- Connects two hinges at right angles in a mop's handle joint: the lower lies along the frame (x), the upper along y, 25.5 mm above it. Datum: middle of the lower axis.
- Lower hinge: a 6 mm steel axle between lugs 30.5 mm apart. The lugs' round tops have a 7.5 mm radius about the axle; the floor lies 13 mm below it.
- Upper hinge: a 9 mm plastic pin with a split tail, whose 8.9 mm barbs must pass through. The handle's fork has a gap of 12.1 mm, and its roof is 15.5 mm from the pin.
- The fork swings 60° or more each way.
- Loads: 100 N down, and 3 Nm of steering twist about the vertical.
- With no handle fitted, the fork should stay where it is put (0.05 Nm).
- Indoors, sometimes damp; 50,000 a year.

Steering twist is the hard load, so the barrel fills the space between the lugs: 30 mm long, with 0.25 mm free at each side. The middle 22 mm, which grips the axle, sees 6 × 3,000 / (6 × 22²) = 6.2 MPa at its ends, which suits PP.

It is injection moulded, parted through a 3 mm web. The sunk faces and the eye lie in the draw. A hollow from below thins the barrel and opens a slot into its bore, so the barrel can give a little. That allows a bore 0.09 mm tight on the axle, to hold the bare fork up; the closed ends are 0.1 mm free.

The eye is 11.6 mm thick, for 0.25 mm of play at each cheek. A 4 mm land of 8.91 mm grips the split pin and still passes its barbs. Above the barrel the body tapers to the eye's 8 mm radius, which clears the fork's roof and makes room for its swing. Small ears reach out over the lugs.

The part in FreeCAD (millimetres):

```python
"""Link."""

import FreeCAD as App
import Part
from FreeCAD import Vector
from math import atan2, cos, pi, radians, sin, sqrt, tan

DRAFT, FINE_DRAFT = 1, 0.5  # fine: ribs and bores
PLAY = 0.2
AXLE_D = 6
LINK_L, LINK_W, LINK_T, LINK_FOOT, LINK_EDGE_R = 25.5, 30, 11.6, 8.5, 0.8
EYE_R, FLANK, KNEE_R, RIM, WEB = 8, 28, 5, 2.4, 3
BARREL_Y, BARREL_Z, BARREL_DROP = 7.3, 10, 2
HOLLOW_L, HOLLOW_W = 23, 7.4
HOLLOW_Z, HOLLOW_R = -2.2, 1.5  # the hollow ends under the axle, which bears all along the barrel
EAR_X, EAR_Z, EAR_H, EAR_T = 19, 10.2, 3, 7
TIGHT, EYE_LAND = 0.09, 4  # the slotted barrel grips the axle, and the eye the split pin, so that the bare socket doesn't flop
PIN_D = 9


def symmetric_wire(y, right, top=()):
    """Lines (2 points) and arcs (3 points) up the right side, mirrored to the left; top: the top arc's middle."""
    left = [[(-x, z) for x, z in reversed(piece)] for piece in reversed(right)]
    foot = [left[-1][-1], right[0][0]]
    head = [right[-1][-1], *top, left[0][0]]
    edges = []
    for piece in [foot] + right + [head] + left:
        points = [Vector(x, y, z) for x, z in piece]
        curve = Part.Arc(*points) if len(points) == 3 else Part.LineSegment(*points)
        edges.append(curve.toShape())
    return Part.Wire(edges)


def link_side(inset, foot, end):
    """The right side, from the foot over the knee to the end of the flank."""
    eye, half, a = EYE_R - inset, LINK_W / 2 - inset, radians(FLANK)
    knee = LINK_L - (half * cos(a) - eye) / sin(a)
    r = KNEE_R - inset
    t = r * tan(a / 2)  # from the knee's corner to the ends of its arc
    low = (half, knee - t)
    middle = (half - r + r * cos(a / 2), knee - t + r * sin(a / 2))
    high = (half - t * sin(a), knee + t * cos(a))
    return [[(half, -foot), low], [low, middle, high], [high, end]]


def link_outline(y, inset=0):
    eye, a = EYE_R - inset, radians(FLANK)
    end = (eye * cos(a), LINK_L + eye * sin(a))
    return symmetric_wire(y, link_side(inset, LINK_FOOT - inset, end), [(0, LINK_L + eye)])


def pocket_outline(y, grow=0):
    inset, a = RIM - grow, radians(FLANK)
    eye, ring, r = EYE_R - inset, EYE_R - 1 - grow, 1 + grow
    # the rounded tip between the flank and the ring around the eye
    down = sqrt((ring + r) ** 2 - (eye - r) ** 2)
    x = (eye - r) * cos(a) + down * sin(a)
    z = (eye - r) * sin(a) - down * cos(a)
    b = atan2(z, x)
    middle = (a + b + pi) / 2
    end = (x + r * cos(a), LINK_L + z + r * sin(a))
    tip = [
        end,
        (x + r * cos(middle), LINK_L + z + r * sin(middle)),
        (ring * cos(b), LINK_L + ring * sin(b)),
    ]
    return symmetric_wire(y, link_side(inset, LINK_FOOT, end) + [tip], [(0, LINK_L - ring)])


def ear_outline(y, inset=0):
    r = LINK_EDGE_R - inset
    m = r * sqrt(0.5)
    x = EAR_X - LINK_EDGE_R
    low = EAR_Z - EAR_H / 2 + LINK_EDGE_R
    high = EAR_Z + EAR_H / 2 - LINK_EDGE_R
    return symmetric_wire(
        y,
        [
            [(x, low - r), (x + m, low - m), (x + r, low)],
            [(x + r, low), (x + r, high)],
            [(x + r, high), (x + m, high + m), (x, high + r)],
        ],
    )


def drafted(outline, depth):
    """The outline, extruded both ways from y = 0 and narrowing."""
    inset = depth * tan(radians(DRAFT))
    return Part.makeLoft([outline(-depth, inset), outline(0), outline(depth, inset)], True, True)


def rectangle(length, width, z):
    x, y = length / 2, width / 2
    return Part.makePolygon(
        [Vector(-x, -y, z), Vector(x, -y, z), Vector(x, y, z), Vector(-x, y, z), Vector(-x, -y, z)]
    )


def link_hollow(depth):
    grow = depth * tan(radians(FINE_DRAFT))
    hollow = Part.makeLoft(
        [
            rectangle(HOLLOW_L, HOLLOW_W, HOLLOW_Z),
            rectangle(HOLLOW_L + 2 * grow, HOLLOW_W + 2 * grow, HOLLOW_Z - depth),
        ],
        True,
        True,
    )
    edges = [
        e
        for e in hollow.Edges
        if e.CenterOfMass.z > HOLLOW_Z - 1e-4 and abs(e.CenterOfMass.x) < 1e-4
    ]
    return hollow.makeFillet(HOLLOW_R, edges)


def axle_bore(reach):
    """The axle's bearing: tight where the barrel is slotted, and free in its closed ends."""
    tight, free = (AXLE_D - TIGHT) / 2, AXLE_D / 2 + PLAY / 4
    side = [(HOLLOW_L / 2 - 0.5, tight), (HOLLOW_L / 2 + 0.5, free), (reach, free), (reach, 0)]
    points = [Vector(x, y, 0) for x, y in side + [(-x, y) for x, y in reversed(side)]]
    profile = Part.Face(Part.makePolygon(points + points[:1]))
    return profile.revolve(Vector(0, 0, 0), Vector(1, 0, 0), 360)


ellipse = Part.Ellipse(
    Vector(-LINK_W, 0, BARREL_Z - BARREL_DROP),
    Vector(-LINK_W, BARREL_Y, -BARREL_DROP),
    Vector(-LINK_W, 0, -BARREL_DROP),
)
barrel = Part.Face(Part.Wire([ellipse.toShape()])).extrude(Vector(2 * LINK_W, 0, 0))

pockets = Part.makeLoft(
    [
        pocket_outline(-WEB / 2),
        pocket_outline(-WEB / 2 - LINK_T, LINK_T * tan(radians(DRAFT))),
    ],
    True,
    True,
)
floor_edges = [e for e in pockets.Edges if all(v.Y > -WEB / 2 - 1e-4 for v in e.Vertexes)]
pockets = (
    pockets.makeFillet(LINK_EDGE_R, floor_edges)
    .common(Part.makeBox(2 * LINK_W, 4 * LINK_T, 2 * LINK_L, Vector(-LINK_W, -2 * LINK_T, 0)))
    .cut(barrel)
)

# the eye
eye_r = (PIN_D - TIGHT) / 2
land = Part.makeCylinder(eye_r, EYE_LAND, Vector(0, -EYE_LAND / 2, LINK_L), Vector(0, 1, 0))
flare = Part.makeCone(
    eye_r,
    eye_r + LINK_T * tan(radians(FINE_DRAFT)),
    LINK_T,
    Vector(0, -EYE_LAND / 2, LINK_L),
    Vector(0, -1, 0),
)

link = (
    barrel.fuse(Part.makeBox(2 * LINK_W, LINK_T, 2 * LINK_L, Vector(-LINK_W, -LINK_T / 2, 0)))
    .common(drafted(link_outline, LINK_T))
    .removeSplitter()
)
link = link.makeFillet(
    LINK_EDGE_R, [e for e in link.Edges if all(abs(v.Y) > WEB for v in e.Vertexes)]
)

ears = drafted(ear_outline, EAR_T / 2)

result = link.fuse(ears)
for tool in (
    pockets,
    pockets.mirror(Vector(0, 0, 0), Vector(0, 1, 0)),
    land,
    flare,
    flare.mirror(Vector(0, 0, 0), Vector(0, 1, 0)),
    link_hollow(2 * LINK_FOOT),
    axle_bore(LINK_W),
):
    result = result.cut(tool)
result = result.removeSplitter()
Part.show(result)
```
